A hand pipette measures liquid by moving air with a piston in each of its twelve channels. This is that piston. It must displace 200 µL in 16 mm of travel and can go 3 mm further.

Distances run down from the face of the drive bar that the piston's top rests on, at the top of the stroke:
- The top sits in a 4.5 mm pocket, 1.5 mm deep.
- A 0.2 mm spring clip lies flat under the bar, from 1.5 to 1.7 mm, with slots 2.8 mm wide open to one side. It must press the piston up without end play.
- The holder that clamps the seal surrounds the piston from 25 to 27.5 mm, with a 4.1 mm bore.
- A silicone lip with a 3.7 mm edge seals on the piston at 29.55 mm. The piston must never leave it.
- The channel's bore, 4.3 mm, ends at 50.5 mm.

Drag is about 0.1 N. The piston is oiled, and steamed at 121 °C. 36,000 a year are needed.

Volume and travel give the diameter: 200 µL over 16 mm is 12.5 mm², so 4 mm, or 201 µL. Stainless 303 turns well and needs no coating in steam. The piston is turned, then ground, because the lip runs on its surface.

The length is 31 mm. At rest the full diameter reaches 30.2 mm, 0.65 mm past the lip's edge. At the bottom of the 19 mm travel the end stops 0.5 mm above the bore's floor. The lower end tapers from 4 to 3.4 mm over 0.8 mm, so that it enters the 3.7 mm lip without cutting it.

For the clip there is a groove 2.6 mm across and 1.2 mm wide, below a head 1.65 mm high. The head stands 0.15 mm out of its pocket, so the clip has to bend by that much and takes up the end play. The slot leaves 0.1 mm each side for the piston to find its own centre.

The part in FreeCAD (millimetres):

```python
"""Piston. z runs up from its lower end; its top, at z = 31, is where the brief's distances start.

PISTON_Z and BAR_Z are heights of the piston's end and the drive bar's underside above the channel's lower end, at the top of the stroke.
"""

import FreeCAD as App
import Part
from FreeCAD import Vector

PISTON_D = 4
PISTON_Z, PISTON_HEAD, PISTON_NECK_D, PISTON_NECK_H = 35.5, 1.65, 2.6, 1.2
BAR_Z = 65
POCKET_H = 1.5


def groove(z, width, floor, outside):
    """The corners of a groove whose middle is at z, upward."""
    return [(outside, z - width / 2), (floor, z - width / 2), (floor, z + width / 2), (outside, z + width / 2)]


PISTON_L = BAR_Z + POCKET_H - PISTON_Z
PISTON_NECK_Z = PISTON_L - PISTON_HEAD - PISTON_NECK_H / 2
profile = [(0, 0), (PISTON_D - 0.6, 0), (PISTON_D, 0.8), *groove(PISTON_NECK_Z, PISTON_NECK_H, PISTON_NECK_D, PISTON_D), (PISTON_D, PISTON_L), (0, PISTON_L)]

points = [Vector(d / 2, 0, z) for d, z in profile]
face = Part.Face(Part.makePolygon(points + points[:1]))

result = face.revolve(Vector(0, 0, 0), Vector(0, 0, 1), 360)
Part.show(result)
```
